In a ball-screw actuator the travelling nut plate must never strike the brass bar that steadies the screw's tip. Design what catches it if the limit switch fails.

- Datum: the screw axis and the bar's upper face.
- The bar is 68.6 mm long, 22 mm wide over its middle 24 mm, and tapers to 12 mm at its rounded ends.
- A 12 mm screw turns through the middle. The 13 mm outer ring of its bearing lies flush in the bar's face.
- Two fixed 6 mm rods rise from the bar, 28.3 mm either side of the axis.
- At the end of normal travel the flat plate stands 6.6 mm above the bar. The limit switch trips at 6.2 mm.
- Greatest push: 2.0 kN.
- Grease is present. Four a year.

The limit switch trips with 6.2 mm left above the bar. A pad 5 mm thick leaves the plate 1.2 mm to stop in, and still fills most of the gap if the switch fails.

It takes the bar's full outline, which gives about 1,000 mm² of contact. The full 2.0 kN is then about 2 MPa, which rubber stands. A small round pad could not sit in the middle, where the screw passes.

The centre hole is 15 mm, clear of both the turning screw and the bearing ring. The rod holes are 6.4 mm, so the pad slips over the rods together with its bar.

I choose NBR because it withstands the screw's grease. The shape is flat, so it is simply cut from 5 mm sheet and needs no mould.

The model, in build123d:

```python
"""Nut buffer. Lies on the steady and stops the nut plate if it overruns its limit switch."""

import math
from build123d import *

SCREW_D = 12
ROD_D = 6
ROD_AT = 20
ROD_R = ROD_AT * math.sqrt(2)
STEADY_W = 22
NUT_BUFFER_T = 5
BASE = (Align.CENTER, Align.CENTER, Align.MIN)


def outline(corners):
    """A face through corners (x, y, radius)."""
    runs = []
    for k, (x, y, r) in enumerate(corners):
        at = Vector(x, y)
        back, on = ((Vector(*corners[j % len(corners)][:2]) - at).normalized() for j in (k - 1, k + 1))
        half = math.acos(back.dot(on)) / 2
        reach = r / math.tan(half)
        runs.append((at + back * reach, at + (back + on).normalized() * (r / math.sin(half) - r), at + on * reach, r))
    edges = []
    for (a, m, b, r), following in zip(runs, runs[1:] + runs[:1]):
        edges += [Edge.make_three_point_arc(a, m, b)] if r else []
        edges += [Edge.make_line(b, following[0])] if (following[0] - b).length > 1e-6 else []
    face = Face(Wire(edges))
    return face if face.normal_at().Z > 0 else -face


def pin(d, low, high, at=((0, 0),), mode=Mode.ADD):
    """Round stock, or a bore, between two heights."""
    with Locations(*((x, y, low) for x, y in at)):
        Cylinder(d / 2, high - low, align=BASE, mode=mode)


def bore(d, low, high, at=((0, 0),)):
    pin(d, low, high, at, Mode.SUBTRACT)


def both_halves(corners):
    return outline([*corners, *((x, -y, r) for x, y, r in corners[::-1])])


def cross_bar(rod, end, width):
    return both_halves([(rod + end, end, end - 1), (12, width / 2, 6), (-12, width / 2, 6), (-rod - end, end, end - 1)])


ROD_PAIR = [(-ROD_R, 0), (ROD_R, 0)]


def steady_outline():
    return cross_bar(ROD_R, ROD_D, STEADY_W)


with BuildPart() as buffer:
    extrude(steady_outline(), NUT_BUFFER_T)
    bore(SCREW_D + 3, 0, NUT_BUFFER_T)
    bore(ROD_D + 0.4, 0, NUT_BUFFER_T, ROD_PAIR)

result = buffer.part
```
